- Carries the lever that locks a server's sliding top cover, under a window in that cover.
- Datum: the lever's pivot axis, on the cover's centre line, 9 mm below its top face. The cover is 1.21 mm thick.
- Window: ±11.5 mm wide, from 10.5 mm in front of the pivot to 79.5 mm behind it.
- Lever: 22 mm wide, on a 3 mm pin, with a 0.5 mm pressed spring washer each side. It lies flush with the cover and swings up 98 degrees. Closed, its lower edges must rest 15.8 mm below the cover's top.
- The lever's teeth drop through the window from 62 mm behind the pivot and need a free path.
- Cables pass 29 mm below the cover's top.
- The outside must stay flush.
- Load: 100 N along the cover, at the pivot.
- Quantity: 3,000 a year.

The lever needs two bearings, a stop and a way to hang from the cover. One hat-shaped strip of 1.21 mm galvanised steel gives all of them, laser cut and bent on the brake.

The walls stand 23.2 mm apart inside, so each side has 0.6 mm for its washer. The 3.1 mm pivot holes go through both walls. At 100 N the bearing pressure is 100 / (2 x 3 x 1.21) = 14 MPa, so plain sheet is enough.

The floor's upper face lies 15.8 mm below the cover's top, where the closed lever must rest. Both floor bends have an inside radius of 0.5 mm, bottomed in the die; it starts 11.1 mm from the centre line, just clear of the lever's lower edges, 11 mm out. The flange bends' radius of 1.21 mm would start 10.39 mm out here, and the lever would land on it 0.17 mm too high. Its lower edges start 15 mm behind the pivot, so its end, 79 mm behind the pivot, would stand 0.9 mm proud of the cover. The floor's underside is 17 mm down, clear of the cables.

The cup is 71 mm long. It begins 15.5 mm in front of the pivot, under the window's front edge, and ends 55.5 mm behind it, so the teeth pass beyond its end.

Flanges reach 26 mm to each side and take four rivets, countersunk in the cover to keep the top flush.

The model, in CadQuery:

```python
"""Latch cup. Y runs to the rear and Z up; the pivot axis, the brief's datum, lies at Y 510.5, Z 166."""

import cadquery as cq

T = 1.21
H = T / 2
RIVET_HOLE = 3.1
SIDES = (-1, 1)
TOP = 175
ROOF = TOP - T
LEVER_W = 22
PIVOT = (510.5, 166)
CUP_Y = (495, 566)
CUP_Z = 158
CUP_GAP = 0.6
FLOOR_BEND = 0.5  # inside radius, clear of the lever's lower edges
CUP_RIVETS = [(s * 20.5, y) for s in SIDES for y in (503, 558)]

x = LEVER_W / 2 + CUP_GAP + H
half = [
    (x + H, CUP_Z),
    (x + H, ROOF - T),
    (26, ROOF - T),
    (26, ROOF),
    (x - H, ROOF),
    (x - H, CUP_Z + T),
]


def at_floor(edge):
    return edge.Center().z < PIVOT[1]


def at_flange(edge):
    return abs(edge.Center().x) < x + T and not at_floor(edge)


def inside(edge):
    return CUP_Z + H < edge.Center().z < ROOF - H


# Sheet bent at an inside radius of one thickness, and tighter at the floor
cup = (
    cq.Workplane("XZ", origin=(0, CUP_Y[0], 0))
    .polyline(half + [(-u, v) for u, v in half[::-1]])
    .close()
    .extrude(CUP_Y[0] - CUP_Y[1])
)
for bend, radius in ((at_floor, FLOOR_BEND), (at_flange, T)):
    cup = cup.edges("|Y").filter(lambda e: bend(e) and inside(e)).fillet(radius)
    cup = cup.edges("|Y").filter(lambda e: bend(e) and not inside(e)).fillet(radius + T)

rivets = (
    cq.Workplane("XY", origin=(0, 0, ROOF - T))
    .pushPoints(CUP_RIVETS)
    .circle(RIVET_HOLE / 2)
    .extrude(T)
)
pivot = (
    cq.Workplane("YZ")
    .center(*PIVOT)
    .circle(RIVET_HOLE / 2)
    .extrude(x + T, both=True)
)

result = cup.cut(rivets).cut(pivot)
```
